- Passes the drive from a pinion on the axle to a toy's wheel.
- Datum: the outer face of the beam that carries it, z = 0, outward positive.
- Bearing: a 2.7 mm hole through the beam, from z = 0 to -3.2.
- Retainer: a collar 2 mm long, with crush ribs for a 2.5 mm pin, pressed on from behind until its far face is at z = -5.4.
- Driving pinion: 9 teeth, module 0.8, 20°, 7.6 mm away. Driven gear: 23 teeth, 13.3 mm away. The idler turns 0.9 times as fast as the pinion.
- Room: other parts turn across its outer face at z = 3.2.
- Load: 131 rpm; up to 3.9 N mm when one wheel does all the work. Dry, some dust.
- 400,000 a year.

The ratio gives 10 teeth of module 0.8. They fill the room between beam and wheel from z = 0.2 to 3.0, which leaves 0.2 mm on either side.

Gear and shaft are one ABS moulding. At 400,000 a year a separate steel pin would add a part and a press fit for nothing: 3.9 N mm on a 4 mm radius is 1 N a mesh, so at most 2 N on the stem, 1.6 mm outside the bearing. On a 2.5 mm stem that is 3.2 / 1.53 = 2 MPa.

The stem runs in the 2.7 mm hole and ends at z = -5.4, flush with the collar. A 2.2 mm pocket in the outer face is 1.6 mm deep and thins the gear's middle, which would otherwise sink as it cools. The gate sits on the stem's end, where its stub touches nothing.

The model, in FreeCAD:

```python
"""Idler. Here z counts outward from the toy's middle; the beam's outer face, z = 0 in the brief, is at BOGIE_Z."""

import FreeCAD as App
import Part
from FreeCAD import Vector
from math import acos, cos, degrees, pi, radians, sin, tan

WALL = 1.2
PLAY = 0.2  # running fits, on the diameter and along the axis
PRESSURE_ANGLE, ADDENDUM, DEDENDUM = 20, 0.9, 1.2
BACKLASH = 0.12  # of a module, on each gear
IDLER = (10, 0.8, 0)
WHEEL_TEETH_FACE = 3
BOGIE_Z = 22.2
IDLER_STEM_D = 2.5
COLLAR_Z = 16.8


def polar(r, angle):
    return Vector(r * cos(radians(angle)), r * sin(radians(angle)), 0)


def boss(d, z0, z1, lead):
    """A round boss, d across, from z0 down to z1; lead chamfers that end."""
    r = d / 2
    stem = Part.makeCylinder(r, z0 - z1 - lead, Vector(0, 0, z1 + lead))
    return stem.fuse(Part.makeCone(r - lead, r, lead, Vector(0, 0, z1)))


def seat(d, z0, z1, lead=0.3):
    """A bore from its chamfered mouth at z0 down to z1, where it is d across."""
    r = d / 2
    bore = Part.makeCylinder(r, z0 - z1 - lead, Vector(0, 0, z1))
    return bore.fuse(Part.makeCone(r, r + lead, lead, Vector(0, 0, z0 - lead)))


def gear_outline(teeth, module, shift):
    """Involute teeth, the first on +x."""
    alpha, pitch_r = radians(PRESSURE_ANGLE), module * teeth / 2
    base, root, tip = pitch_r * cos(alpha), pitch_r + module * (shift - DEDENDUM), pitch_r + module * (shift + ADDENDUM)

    def half(r):
        roll = acos(min(base / r, 1))
        return degrees((pi / 2 + 2 * shift * tan(alpha) - BACKLASH) / teeth + tan(alpha) - alpha - tan(roll) + roll)

    foot, edges = max(base, root), []
    for k in range(teeth):
        a, step = 360 * k / teeth, 360 / teeth
        up, down = ([polar(r, a + side * half(r)) for r in (foot, (foot + tip) / 2, tip)] for side in (-1, 1))
        edges += [Part.Arc(*up).toShape(), Part.makeLine(up[2], down[2]), Part.Arc(*down[::-1]).toShape()]
        gap = [polar(root, a + half(foot)), polar(root, a + step - half(foot))]
        if root < base:
            edges.append(Part.makeLine(down[0], gap[0]))
        edges.append(Part.makeLine(*gap))
        if root < base:
            edges.append(Part.makeLine(gap[1], polar(foot, a + step - half(foot))))
    return Part.Face(Part.Wire(edges))


def teeth(gear, z0, z1):
    """A spur gear from z0 to z1."""
    return gear_outline(*gear).translated(Vector(0, 0, z0)).extrude(Vector(0, 0, z1 - z0))


idler = teeth(IDLER, BOGIE_Z + PLAY, BOGIE_Z + WHEEL_TEETH_FACE)
idler = idler.fuse(boss(IDLER_STEM_D, BOGIE_Z + PLAY, COLLAR_Z, lead=0.3))
idler = idler.cut(seat(2.2, BOGIE_Z + WHEEL_TEETH_FACE, BOGIE_Z + PLAY + WALL))

result = idler.removeSplitter()
Part.show(result)
```
